This piece carries the stator and both bearings of a drone's outrunner motor, on a flat deck that is the datum. The deck has a 22 mm recess, 2.8 mm deep, and four M4 screws rise through it on a 32 mm circle. The stator has a 22 mm bore with a flat 9.8 mm from the axis; it is 12 mm high and starts 14 mm above the deck. Its three pins plug down through the deck about 27 mm from the axis, in 8 mm grommets, so its angle must be true to the screws. Bearings of 8 x 16 x 5 mm lie 2 to 7 mm and 24 to 29 mm up; the upper one floats on a 15.6 mm wave washer, 0.6 mm high as fitted. The lower one takes 52 N of upward thrust, and the stator 1.4 N m. Make 1,200 a year.

Almost everything here is concentric, so I turn it from 6061-T6 and mill only the flat and the screw holes, together, which keeps the stator's pins in line with the deck.

A 40 mm flange, 5 mm thick, holds the M4 threads and stays clear of the grommets. A 22 mm pilot below it enters the recess. The column is 23.5 mm up to the stator's underside and 21.96 mm above, so the stator rests on a shoulder with room for adhesive. The flat, 9.78 mm from the axis, sets the stator's angle, helps the adhesive against the torque and still leaves 1.8 mm of wall beside the upper bearing.

The lower bearing goes in from below, into a 15.99 mm press seat, up to a shoulder 7 mm above the deck. Thrust pushes it against that shoulder and not out of its seat. The upper seat is 16.01 mm, so that bearing can slide, and it is 0.6 mm deeper than the bearing for the wave washer. Between them the bore is 13 mm, clear of the inner rings.

CAD program (FreeCAD, mm):

```python
"""Motor base. The deck it stands on is z = 17."""

import math
import FreeCAD as App
import Part
from FreeCAD import Vector

POD_TOP = 17
PILOT_D, PILOT_H, FLANGE_D, FLANGE_T, MOTOR_PCD = 22, 2.5, 40, 5, 32
MOTOR_SCREWS = [(MOTOR_PCD / 2 * math.cos(math.radians(a)), MOTOR_PCD / 2 * math.sin(math.radians(a))) for a in (45, 135, 225, 315)]
COLUMN_D, STATOR_SEAT, COLUMN_TOP, COLUMN_BORE = 23.5, 22, 46, 13
STATOR_FLAT = 9.8  # from the axis. It clocks the stator to the base's screws within a quarter of a degree, which is 0.12 at the pins
BEARING_D = 16
BEARING_W = 5
LOWER_BEARING_Z = 19
BEARING_SEAT, FLOATING_SEAT = BEARING_D - 0.01, BEARING_D + 0.01  # N7 below, H7 above
PRELOAD_H = 0.6
BOND = 0.04  # bonded seats leave room for the adhesive
STATOR_Z = 31


def turned(profile):
    points = [Vector(d / 2, 0, z) for d, z in profile]
    face = Part.Face(Part.makePolygon(points + points[:1]))
    return face.revolve(Vector(0, 0, 0), Vector(0, 0, 1), 360)


UPPER_BEARING_Z = COLUMN_TOP - BEARING_W

foot, flange, low, high = POD_TOP - PILOT_H, POD_TOP + FLANGE_T, LOWER_BEARING_Z + BEARING_W, UPPER_BEARING_Z - PRELOAD_H
seat, grip, slide = STATOR_SEAT - BOND, BEARING_SEAT, FLOATING_SEAT
base = turned([(grip + 1, foot), (PILOT_D - 1, foot), (PILOT_D, foot + 0.5), (PILOT_D, POD_TOP), (FLANGE_D, POD_TOP), (FLANGE_D, flange), (COLUMN_D, flange),
               (COLUMN_D, STATOR_Z), (seat, STATOR_Z), (seat, COLUMN_TOP - 0.5), (seat - 1, COLUMN_TOP), (slide + 0.8, COLUMN_TOP), (slide, COLUMN_TOP - 0.4),
               (slide, high), (COLUMN_BORE, high), (COLUMN_BORE, low), (grip, low), (grip, foot + 0.5)])
base = base.cut(Part.makeBox(STATOR_SEAT, STATOR_SEAT, COLUMN_TOP - STATOR_Z, Vector(-STATOR_SEAT / 2, STATOR_FLAT - BOND / 2, STATOR_Z)))
for x, y in MOTOR_SCREWS:
    base = base.cut(Part.makeCylinder(2, FLANGE_T, Vector(x, y, POD_TOP)))

result = base.removeSplitter()
Part.show(result)
```
